- Job: hold a rubber-like buffer that catches a belt-driven carriage if it overruns its end switch.
- Buffer: 15 mm across, 20 long, with an M5 stud 7.5 long. Its axis lies 14.5 above the axis bed, parallel to the travel.
- Bed: flat, with two M5 threads in line under the buffer's axis, 14 and 28 behind the buffer's rear face.
- Room, from the buffer's axis: a belt strand runs 9 to one side and guide blocks pass 8.5 to the other. The carriage passes 24 above the bed. At two of a machine's eight stops, the belt tensioner of the neighbouring axis lies flat on the bed, 5 thick, with its edge 6.5 from the buffer's axis on the belt's side.
- Load: a 17 kg table at 800 mm/s, with the motor still pushing 200 N. With 8 mm of buffer travel, take 1,800 N along the buffer's axis.
- Clean, dry hall.
- 1,200 a year.

The hit comes 14.5 above the bed and the threads lie behind the buffer, so the natural shape is an L: an upright for the buffer and a foot running back under two M5 screws.

I mill it from 7075-T6 and anodise it. Both legs are 8 thick. The upright takes the 7.5 stud in a tapped hole without letting it through. The foot is bent harder than the upright: just ahead of the first screw it sees 1,800 x (14.5 - 4) / (12 x 8² / 6) = 148 MPa from bending and 1,800 / (12 x 8) = 19 from straight compression, 167 in all. At the screw's hole only 6.5 of the width is left; without help from the screw's clamping, the same sums give 273 + 35 = 308 there. The more common 6061-T6 yields at about 275, so in that the foot would be 12% over and a full-speed hit could bend it. 7075-T6 yields at about 500, 1.6 times the 308. It costs more, but a stop weighs only 11 g. A full-speed hit is still to be tested.

The width of 12 leaves 3 to the belt and 2.5 to the guide blocks, but only 0.5 to the neighbouring tensioner. The play in the screw holes can use that up, so there the stop is held square and clear of the tensioner while its screws are tightened. The upright ends at 22, level with the buffer's top and 2 below the carriage. The foot is 34 long, 6 past the rear screw. It lies behind the load, so its heel resists the tipping.

The model, in build123d:

```python
"""End stop, in 7075-T6: a full-speed hit could bend 6061-T6 at the first screw hole."""

from build123d import *

X = Vector(1, 0, 0)
Z = Vector(0, 0, 1)
CUT = Mode.SUBTRACT


def pm(half, middle=0):
    return (middle - half, middle + half)


def grid(xs, ys, zs):
    """Every point with one of these x, y and z."""
    xs, ys, zs = (v if hasattr(v, "__iter__") else (v,) for v in (xs, ys, zs))
    return [Vector(x, y, z) for x in xs for y in ys for z in zs]


BUFFER_D = 15
BUFFER_H = 14.5
END_STOP_T = 8
END_STOP_SCREW_U = (14, 28)


def aim(at, way, x=None):
    return Location(Plane(origin=at, x_dir=x, z_dir=way))


def block(xs, ys, zs, mode=Mode.ADD, r=0, about=Axis.Z):
    """A box between these limits; r rounds its edges along one axis."""
    (x0, x1), (y0, y1), (z0, z1) = sorted(xs), sorted(ys), sorted(zs)
    box = Solid.make_box(x1 - x0, y1 - y0, z1 - z0, Plane((x0, y0, z0)))
    add(box.fillet(r, box.edges().filter_by(about)) if r else box, mode=mode)


def boss(d, points, way, length, mode=Mode.ADD):
    with Locations(*[aim(p, way) for p in points]):
        Cylinder(d / 2, length, align=(Align.CENTER, Align.CENTER, Align.MIN), mode=mode)


def drill(d, points, way, depth):
    boss(d, points, way, depth, CUT)


with BuildPart() as stop:
    block((0, END_STOP_SCREW_U[1] + 6), pm(6), (0, END_STOP_T))
    block((0, END_STOP_T), pm(6), (0, BUFFER_H + BUFFER_D / 2))
    drill(5.5, grid(END_STOP_SCREW_U, 0, 0), Z, END_STOP_T)
    drill(5, grid(0, 0, BUFFER_H), X, END_STOP_T)

result = stop.part
```
